- What it does: joins a carton gripper to a robot's tool flange. Any gripper must fit any robot without new adjustment.
- Datum: the flange's face, z = 0; the gripper hangs below.
- Flange: 140 mm across, centring bore 80 H7, 8 deep. On a 125 mm circle it has 10 H7 dowel holes at 0° and 180°, and ten M10 at the other 30° steps.
- Gripper's deck: flat plate, 15.9 mm thick, lying against the whole underside. On a 190 mm circle it has holes for four M12 at 45° and two 10 mm pins at 90° and 270°.
- A hose coils round the adapter at 165 mm radius.
- Peak moments: 2,500 N m tilting, 1,500 N m twisting.
- Each kilogram comes off the payload.
- 300 a year.

The deck's screws sit outside the flange, so the adapter is a disc, 220 mm across. 6061-T6 keeps it light. Most of its surfaces are round, so it is turned first, then drilled, reamed and tapped.

A 79.92 mm spigot, 6 mm high, centres it in the flange's bore, and a single dowel sets its angle. A second dowel would fight the spigot. On the deck's side there is no spigot, so a round pin and a diamond pin do both jobs. The diamond pin leaves their distance free.

The deck covers the underside, so the ten M10 heads are sunk 11 mm. With 11 mm left under them, the disc is 22 mm thick.

Tilting can come from any side, as the flange turns. It pulls hardest when two M12 lie on its axis and the other two 95 mm off it: 2,500 / (2 × 0.095) = 13.2 kN. The threads run right through the disc, and the screws engage 19 mm, 1.6 diameters. A 50 mm hole in the middle saves weight.

CAD program (CadQuery, mm):

```python
"""Gripper adapter."""

import math
import cadquery as cq

PLAY = 0.04  # round the spigot, on each side
CLEARANCE = {10: 11}
SCREW_HEAD = {10: 16}


def polar(radius, angle):
    return radius * math.cos(math.radians(angle)), radius * math.sin(math.radians(angle))


def circle(pcd, count, start=0):
    return [polar(pcd / 2, start + 360 * k / count) for k in range(count)]


PIN_COLLAR = 2.2  # the recess for a diamond pin's collar

TOOL_BORE = 80
TOOL_PCD = 125
TOOL_DOWEL_D = 10
TOOL_DOWELS = circle(TOOL_PCD, 2)
TOOL_BOLT, TOOL_GRIP = 10, 11
TOOL_BOLTS = [polar(TOOL_PCD / 2, a) for a in range(0, 360, 30) if a % 180]
ADAPTER_D, ADAPTER_THICK = 220, 22
DECK_TOP = -ADAPTER_THICK
DECK_BOLT = 12
DECK_BOLTS, DECK_DOWELS = circle(190, 4, 45), circle(190, 2, 90)
BORE_D, SPIGOT_TOP = 50, 6
EDGE = 1

rim, spigot, bore = ADAPTER_D / 2, TOOL_BORE / 2 - PLAY, BORE_D / 2

# Half section, with a chamfer on each square outer corner
adapter = (
    cq.Workplane("XZ")
    .polyline([
        (rim - EDGE, DECK_TOP),
        (rim, DECK_TOP + EDGE),
        (rim, -EDGE),
        (rim - EDGE, 0),
        (spigot, 0),
        (spigot, SPIGOT_TOP - EDGE),
        (spigot - EDGE, SPIGOT_TOP),
        (bore + EDGE, SPIGOT_TOP),
        (bore, SPIGOT_TOP - EDGE),
        (bore, DECK_TOP + EDGE),
        (bore + EDGE, DECK_TOP),
    ])
    .close()
    .revolve(360, (0, 0, 0), (0, 1, 0))
)

# Holes, from the deck side
deck_side = cq.Workplane(cq.Plane(origin=(0, 0, DECK_TOP), xDir=(1, 0, 0), normal=(0, 0, -1)))
result = (
    adapter.copyWorkplane(deck_side)
    .pushPoints(TOOL_BOLTS)
    .cboreHole(CLEARANCE[TOOL_BOLT], SCREW_HEAD[TOOL_BOLT] + 2, ADAPTER_THICK - TOOL_GRIP)
    .copyWorkplane(deck_side)
    .pushPoints(TOOL_DOWELS[:1] + DECK_DOWELS[:1])
    .hole(TOOL_DOWEL_D)
    .copyWorkplane(deck_side)
    .pushPoints(DECK_DOWELS[1:])
    .cboreHole(TOOL_DOWEL_D, TOOL_DOWEL_D + 4, PIN_COLLAR)
    .copyWorkplane(deck_side)
    .pushPoints(DECK_BOLTS)
    .hole(DECK_BOLT)
)
```
